- 400,000 a year.
- Purpose: brings the light of a red and a green LED to one narrow window in the front of a small drone, as its status signal. Either colour should fill the window.
- Datum: the middle of the window, with z = 0 on the LEDs' circuit board.
- The LEDs sit side by side along the window. Allow 2.2 mm for both, and 0.7 mm of height.
- The window in the shell is 3.84 x 1.44 mm at the board's end and narrows by 0.6 degrees a side. The shell's inner face is at z = 1.1 mm, its outer face at about 6.9 mm.
- It must not fall out forward or rattle. Board and shell are screwed together, and nothing else may hold it.
- Warm, dry air; no outside load.

Two LEDs have to share one window, so I use a solid bar of clear polycarbonate that takes in both and carries either colour to the whole front face. Light that enters its flat end stays within 39 degrees of the axis, so the polished sides reflect it onward.

The bar is 3.6 x 1.2 mm, 0.11 mm a side smaller than the window at the same height, with the same 0.6 degrees of draft. It starts 0.8 mm above the board, just over the LEDs, and ends at 6.7 mm, a little behind the shell's face at the middle of the window.

Two legs stand on the board astride the LEDs, with 2.4 mm between them. They stick out to 4.6 mm across, wider than the window, and are 1.05 mm high under a shell face at 1.1. That traps the guide with 0.05 mm of play. It can't fall out, but with that play and 0.11 mm to each side a plain bar would be loose, and could rattle when the motors shake it. So each narrow end of the bar has a pointed crush rib, 0.3 mm wide and 0.2 mm high, from the leg to z = 2.5 mm: the two bite 0.09 mm a side into the window and hold the guide still. Their last 0.4 mm slopes down to the bar, to lead them into the window. The mould parts and is gated at the legs, away from the light's way out.

The model, in CadQuery:

```python
"""Eye light guide."""

import math
import cadquery as cq

DRAFT = 0.6
EYE_W = 3.6
EYE_H = 1.2
EYE_FRONT = 40.2
NOSE_FLOOR = 34.6
LIGHT_BOARD_Y = 33.5  # its front face
RIB_W = 0.3  # crush ribs, which grip the window
RIB_H = 0.2
RIB_TOP = 2.5


def slope(degrees):
    return math.tan(math.radians(degrees))


def drafted(width, height, bottom, top, angle=DRAFT, radius=0.4):
    """An upright bar with rounded corners, whose sides lean in toward its top."""
    lean = (top - bottom) * slope(angle)
    base = cq.Sketch().rect(width, height).vertices().fillet(radius)
    end = cq.Sketch().rect(width - 2 * lean, height - 2 * lean).vertices().fillet(radius)
    return (
        cq.Workplane("XY", origin=(0, 0, bottom))
        .placeSketch(base, end.moved(cq.Location(cq.Vector(0, 0, top - bottom))))
        .loft(ruled=True)
    )


def crush_rib(leg):
    """A pointed rib on the bar's right end, from the leg's top. It follows the bar's draft, and ends in a lead-in."""
    rows = [(leg - 0.1, RIB_H), (RIB_TOP - 0.4, RIB_H), (RIB_TOP + 0.1, -RIB_H / 4)]
    crest = [(z, EYE_W / 2 - (z - 0.8) * slope(DRAFT) + rise) for z, rise in rows]
    sections = [
        cq.Wire.makePolygon(
            [cq.Vector(x - 2 * RIB_H, -RIB_W, z), cq.Vector(x, 0, z), cq.Vector(x - 2 * RIB_H, RIB_W, z)],
            close=True,
        )
        for z, x in crest
    ]
    return cq.Workplane(obj=cq.Solid.makeLoft(sections, True))


flange = NOSE_FLOOR - LIGHT_BOARD_Y - 0.05
guide = drafted(EYE_W, EYE_H, 0.8, EYE_FRONT - LIGHT_BOARD_Y)

# legs astride the two LEDs
leg = (
    cq.Workplane("XY")
    .box(1.1, EYE_H + 0.1, flange, centered=(False, True, False))
    .translate((EYE_W / 2 - 0.6, 0, 0))
)
rib = crush_rib(flange)

for feature in (leg, rib):
    guide = guide.union(feature).union(feature.mirror("YZ"))

result = guide
```
